- This piece joins a ceiling lantern to the outlet box in the ceiling.
- Datum: the piece's centre on its lower face, x along the line of the box screws.
- Box screws are #8-32 (4.17 mm), and their spacing is anything from 69.9 to 88.9 mm.
- The lantern hangs on two M4 screws that enter from below at x = ±24 mm. They are turned in and out on site and must hold when partly slackened.
- An M4 screw for the earth wire's ring terminal enters from below at x = 13 mm.
- Proof load: 98 N, shared by the two hanging screws.
- Space below is shared with the wiring, so it should stay thin there; the box is open above.
- Damp air, out of sight.
- 20,000 a year.

A flat strip does this job, stamped in a progressive die from 2 mm DX51D steel. The zinc coat is enough protection where nobody sees it.

The bar is 106 × 25 mm. Two slots, 4.6 mm wide, let the box screws sit anywhere from 69.9 to 88.9 mm apart. There is also a 10.5 mm hole in the middle.

A 2 mm sheet would hold less than three turns of an M4 thread. The three threaded holes are therefore drawn up into collars, 3.5 mm deep in all, which gives five turns. The collars point into the box and leave the underside flat.

The widest box is the worst case. Each hanging screw pulls 49 N at 20.5 mm from its box screw, or 1005 Nmm. Beside the middle hole 14.5 mm of width remains, with a modulus of 9.7 mm³, so the stress is 104 MPa. Soft sheet steel yields at about 140 MPa or more.

The part in CadQuery (millimetres):

```python
"""Crossbar."""

import cadquery as cq

M4 = 4
IPS_CLEAR = 10.5
BAR_L, BAR_W, BAR_T, BAR_CORNER, COLLAR_H = 106, 25, 2, 4, 1.5
BOX_SMALL, BOX_LARGE, BOX_SLOT = 69.9, 88.9, 4.6  # #8-32 screw centres of ceiling outlet boxes
HANGER_X = 24
GREEN_X = 13
BAR_TAPS = (-HANGER_X, GREEN_X, HANGER_X)

slot_x = (BOX_SMALL + BOX_LARGE) / 4
bar = (
    cq.Workplane("XY")
    .box(BAR_L, BAR_W, BAR_T, centered=(True, True, False))
    .edges("|Z")
    .fillet(BAR_CORNER)
    .faces(">Z")
    .workplane(origin=(0, 0, 0))
    .hole(IPS_CLEAR)
    .pushPoints([(-slot_x, 0), (slot_x, 0)])
    .slot2D((BOX_LARGE - BOX_SMALL) / 2 + BOX_SLOT, BOX_SLOT)
    .cutThruAll()
)

# drawn collars, tapped M4
taps = [(x, 0) for x in BAR_TAPS]
collars = cq.Workplane("XY").pushPoints(taps).circle((M4 + BAR_T) / 2).extrude(BAR_T + COLLAR_H)
bar = (
    bar.union(collars)
    .faces(">Z")
    .workplane(origin=(0, 0, 0))
    .pushPoints(taps)
    .hole(M4)
)

result = bar
```
